On a toy dart launcher, a dial on the turret sets how far the barrels fan out. This piece connects the dial to the slider below. Heights in mm from the wrist axis; everything but the slider's slot is centred on the dial's axis.
- Turret deck: a bore of 8.25 from z 71.2 to 77.6, with a 13 mm boss round its lower end.
- Dial: sits from z 77.7 up, with a 5.5 mm square socket 3.3 deep.
- A long 2.6 mm screw comes from below, head 4.9 across and seated at z 70.4, and draws the dial down.
- Slider, of acetal: a cross slot 3.92 wide at z 65.5 to 67.7, which lies to one side of the dial's axis, from 0.4 to 7.2 off it. The slider has to be moved 6.4 in all within 85° of turn.
- A rubber ring, 8 bore and 2 thick, goes under the boss and must be squeezed, to hold the setting.
- Torque 0.06 N·m; children also pull the dial upward.
- Yearly need: 50,000.

I start from the slider. A pin 4.8 mm off the axis moves it 6.4 mm in the 85 degrees allowed, if that arc is placed from 126 to 41 degrees off the slider's line. The pin is 3.8 mm thick and 2.5 mm long. At 0.06 N·m it pushes hardest at 41 degrees, with 60 / (4.8 x sin 41°) = 19 N, which bends it to only about 5 MPa.

The pin hangs from a disc of 15 mm, and that disc does two more jobs. It is wider than the deck's bore, so a pull on the dial can't draw the crank out. And it stands 1.6 mm below the boss. The ring pushes it down by another 0.1 mm, until the dial rests on the deck, so the 2 mm ring stays squeezed to 1.7 mm, or by 15%.

Above it an 8 mm shaft turns in the deck, then a 5.4 mm square enters the dial. The screw's head is sunk into the disc, right beside the pin.

Acetal runs well in the ABS deck. The slider is acetal too, and that pair wears and squeaks when dry, so the slot is greased with silicone at assembly. It is moulded along the axis, parted under the disc, without slides.

CAD program (CadQuery, mm):

```python
"""Spread crank. About the dial's axis, with its pin along x"""

import cadquery as cq

WALL = 1.6
PLAY = 0.2
DRAFT = 1
FINE = 0.6
CLEAR_D = 2.9
WELL_D = 5.5
SHELF_Z = 63.7
DIAL_Z = (77.7, 86.3, 88.6)
CRANK_R = 4.8
CRANK_Z = (68, 69.6, 81)
CRANK_D = 8
CRANK_PIN_D = 3.8
SQUARE = 5.4
DIAL_SCREW_Z = 70.4


def disc(u, v, d, start, end, draft=DRAFT):
    """A round boss from one level to another, narrowing by the draft."""
    return cq.Workplane("XY", origin=(u, v, start)).circle(d / 2).extrude(end - start, taper=draft)


def screw_well(mouth, seat, through):
    well = disc(0, 0, WELL_D + 0.02 * abs(seat - mouth), mouth, seat, FINE)
    return well.union(disc(0, 0, CLEAR_D, seat, through, FINE))


low, shoulder, top = CRANK_Z
square = (
    cq.Workplane("XY", origin=(0, 0, DIAL_Z[0]))
    .placeSketch(cq.Sketch().rect(SQUARE, SQUARE).vertices().fillet(0.6))
    .extrude(top - DIAL_Z[0], taper=FINE)
)
crank = (
    disc(0, 0, 15, low, shoulder)
    .union(disc(CRANK_R, 0, CRANK_PIN_D, low, SHELF_Z + WALL + PLAY))
    .union(disc(0, 0, CRANK_D, shoulder, DIAL_Z[0], FINE))
    .union(square)
    .cut(screw_well(low, DIAL_SCREW_Z, top))
)

result = crank
```
